A steam pot's lid needs a seal that stays in the lid, slides 30° on the pot's rim at each closing, and can be changed by hand. From the pot's axis and the rim's flat top, the rim runs from 130 to 138 mm radius, with six lugs out to 144.4 mm; the lid's skirt is 145 mm in inside radius and runs up into a corner of 23 mm radius, centred 122 mm out and 4 mm below the rim's top, and the lid's own lugs reach in to 139 mm, 8 mm below that top. It must hold 2.7 bar of steam at 140 °C, and 4.1 bar at the vessel's rating, without being pushed out through the 7 mm gaps between rim and skirt; yearly need 2,000, spares apart.

A plain ring would need a strong squeeze, which the user would have to supply in turning the lid. I use a lip ring open toward the steam, so the pressure presses the seal. The closing turn only bends the lips: the lower one by 0.6 mm on the rim, the upper one by 1.0 mm in the lid's corner.

The lower lip touches at 131 mm radius, on the continuous part of the rim. Behind the lips is a solid heel about 10 mm wide. It starts 0.6 mm clear of the rim, which keeps drag low, and settles on it under pressure. It is wider than the 7 mm gaps, so it bridges them.

The ring is about 289 mm across and springs in past the lid's lugs, which stand 278 mm apart; it pulls out the same way. Silicone takes the heat. It is compression moulded, with the mould's parting kept off the lips.

CAD program (CadQuery, mm):

```python
"""Lid gasket. A lip ring, open toward the steam. Its solid heel stands over the rim ring, and is too thick to pass the gaps between the lugs.
Heights count from a level 11 mm below the rim's flat top."""

from math import cos, hypot, radians, sin, sqrt
import cadquery as cq

LID_R = 148
LID_T = 3
LID_TOP = 39.5
LID_FLAT = 22
CROWN_R = 800
SHOULDER_R = 26
CROWN_Z = LID_TOP - CROWN_R
SHOULDER = (LID_R - SHOULDER_R, CROWN_Z + sqrt((CROWN_R - SHOULDER_R) ** 2 - (LID_R - SHOULDER_R - LID_FLAT) ** 2))
POT_LUG_R = 144.4
RING_H = 8
FLANGE_Z = LID_T + RING_H
LIP_R, HEEL_R, LIP_SQUEEZE, TOP_SQUEEZE, HEEL_SQUEEZE = 131, 134, 0.6, 0.9, 0.1  # gasket


def on(r, angle):
    return SHOULDER[0] + r * cos(radians(angle)), SHOULDER[1] + r * sin(radians(angle))


arm, low, heel, lip = SHOULDER_R - LID_T + HEEL_SQUEEZE, FLANGE_Z - LIP_SQUEEZE, FLANGE_Z + 0.6, 2.4
back, tip = on(arm, 38), on(arm + TOP_SQUEEZE, 56)
roots = (HEEL_R + lip + 0.5, back[1]), (HEEL_R, heel + lip)

result = (
    cq.Workplane("XZ")
    .polyline([
        back, roots[0], on(arm + TOP_SQUEEZE, 53.5), tip, (HEEL_R, tip[1] - TOP_SQUEEZE), roots[1],
        (LIP_R, low + lip), (LIP_R, low), (LIP_R + 0.2, low), (LIP_R + 0.9, heel), (POT_LUG_R - 1, heel), on(arm, 15),
    ])
    .threePointArc(on(arm, (15 + 38) / 2), back)
    .close()
    .revolve(360, (0, 0, 0), (0, 1, 0))
    .edges("%CIRCLE")
    .filter(lambda e: any(hypot(e.radius() - r, e.Center().z - z) < 0.01 for r, z in roots))
    .fillet(1.5)
)
```
